Below a robot's outer arm, a turning nut and its bearing stick out round the quill. This ring hides them and stops the quill at the top of its stroke. Depths in mm below the arm's underside, on the quill's axis.

- Arm: a round foot, 93 across, with six M3 threads on an 80 circle, 7 deep.
- Bearing flange: 72 across; with its screw heads it reaches to 5.5.
- Nut: 43.5 across, down to 24.5, turning at up to 400 rpm.
- Quill: 25 across, sliding through.
- Stop: a rubber washer of 38, on a 40 hub whose screw heads reach 21.7 from the axis, must land at 28. The washer should vanish into the ring there.
- Landing force: 590 N upward.
- In full view. 500 a year.

The landing force pushes the ring against the arm, so the six M3 screws only hold it up. What carries the load is a 3 mm web at depth 25 to 28, with a 27 mm hole for the quill. At its rim 590 N shear it with 1.4 MPa. Bending asks more: the washer presses 6.6 mm inside the rim on average, which makes 18 MPa at most, and 6061-T6 yields at some 240.

Above the web a 46 mm bore clears the turning nut by 1.25 mm all round, with 0.5 mm under its end. It widens to 72.2 mm over the bearing's flange and is 6 mm deep there, past the screw heads. Below the web a second 46 mm cup, 9 mm deep, takes washer and hub.

Outside, the ring flows from 52 mm at the cup to the 93 mm of the arm's foot. The screws are sunk into that flank and reached from below. All but the screw holes is round about one axis, so I turn it from 6061, drill it and paint it. The 72.2 mm bore is masked, as paint would eat up its 0.1 mm of play round the flange.

The model, in build123d:

```python
"""Lower quill ring. z points up, and the arm's underside lies at z = 506."""

import math
from typing import NamedTuple
from build123d import *

UP = (0, 0, 1)
PITCH = {3: 0.5, 4: 0.7, 5: 0.8, 6: 1.0, 10: 1.0, 12: 1.0, 20: 1.0}  # ISO 261: coarse up to M6, fine from M10
CLEARANCE = {3: 3.4, 4: 4.5, 5: 5.5, 6: 6.6}  # ISO 273 medium
DRILL_POINT = 140
LEAD_IN = 0.5


class Holes(NamedTuple):
    """Holes of one size: their mouths, the way in, and the depth of the full diameter or of the thread."""
    at: list
    way: tuple
    d: float
    depth: float
    kind: str = "drilled"
    through: bool = True
    counterbore: tuple = (0, 0)
    sink: float = 0
    point: float = DRILL_POINT

    @property
    def core(self):
        return round(self.d - PITCH[self.d], 1) if self.kind == "tapped" else self.d

    @property
    def drilled(self):
        return self.depth + (0 if self.through else 3 * PITCH[self.d] if self.kind == "tapped" else 1 if self.kind == "reamed" else 0)


class Round(NamedTuple):
    """A corner of a profile that an arc leads to; a positive radius turns clockwise."""
    r: float
    z: float
    radius: float


def ring(count, circle, z, start=0, x=0):
    return [(x + circle / 2 * math.cos(a), circle / 2 * math.sin(a), z) for a in (math.radians(start + 360 * k / count) for k in range(count))]


def slope(degrees):
    return math.tan(math.radians(degrees))


FRAME_Z = 506
NUT_FLANGE = (72, 6)
EXIT_D = 52
EXIT_BORE = 27
LOWER_CUP = 478
LOWER_RING_PROFILE = [(23, 469, LEAD_IN), (EXIT_D / 2, 469, LEAD_IN), (EXIT_D / 2, 483), (29, 483), Round(42, 499.5, 26), Round(46.5, FRAME_Z, -10), (NUT_FLANGE[0] / 2 + 0.1, FRAME_Z, LEAD_IN), (NUT_FLANGE[0] / 2 + 0.1, 500), (23, 500),
                      (23, LOWER_CUP + 3), (EXIT_BORE / 2, LOWER_CUP + 3), (EXIT_BORE / 2, LOWER_CUP), (23, LOWER_CUP)]
LOWER_RING_HOLES = Holes(ring(6, 80, 492, 30), UP, CLEARANCE[3], FRAME_Z - 492, counterbore=(6, 10))


def chamfered(profile):
    """A profile's corners (r, z); one with a third size is cut off by so much."""
    out = []
    for before, corner, after in zip(profile[-1:] + profile, profile, profile[1:] + profile[:1]):
        if len(corner) == 3 and not isinstance(corner, Round):
            here = Vector(*corner[:2])
            out += [tuple(here + (Vector(*other[:2]) - here).normalized() * corner[2])[:2] for other in (before, after)]
        else:
            out.append(corner)
    return out


def revolved(profile):
    corners = chamfered(profile)
    with BuildPart() as part:
        with BuildSketch(Plane.XZ):
            with BuildLine():
                for a, b in zip(corners[-1:] + corners, corners):
                    if isinstance(b, Round):
                        RadiusArc(a[:2], b[:2], b.radius)
                    elif math.dist(a[:2], b[:2]) > 1e-6:
                        Line(a[:2], b[:2])
            make_face()
        revolve(axis=Axis.Z)
    return part.part


def drill(*sets):
    """Cuts sets of holes into the part that is being built."""
    for holes in sets:
        wide, deep = holes.counterbore
        r, core, end = holes.d / 2, holes.core / 2, holes.drilled
        entry = [(wide / 2, 0), (wide / 2, deep), (r, deep)] if wide else [(holes.sink / 2, 0), (r, holes.sink / 2 - r)] if holes.sink else [(r, 0)]
        floor = [(r, end), (0, end)] if holes.through else [(r, holes.depth), (core, holes.depth), (core, end), (0, end + core / slope(holes.point / 2))]
        tool = revolved([(0, 0), *entry, *floor])
        add([Location(Plane(p, z_dir=holes.way)) * tool for p in holes.at], mode=Mode.SUBTRACT)


with BuildPart() as part:
    add(revolved(LOWER_RING_PROFILE))
    drill(LOWER_RING_HOLES)

result = part.part
```
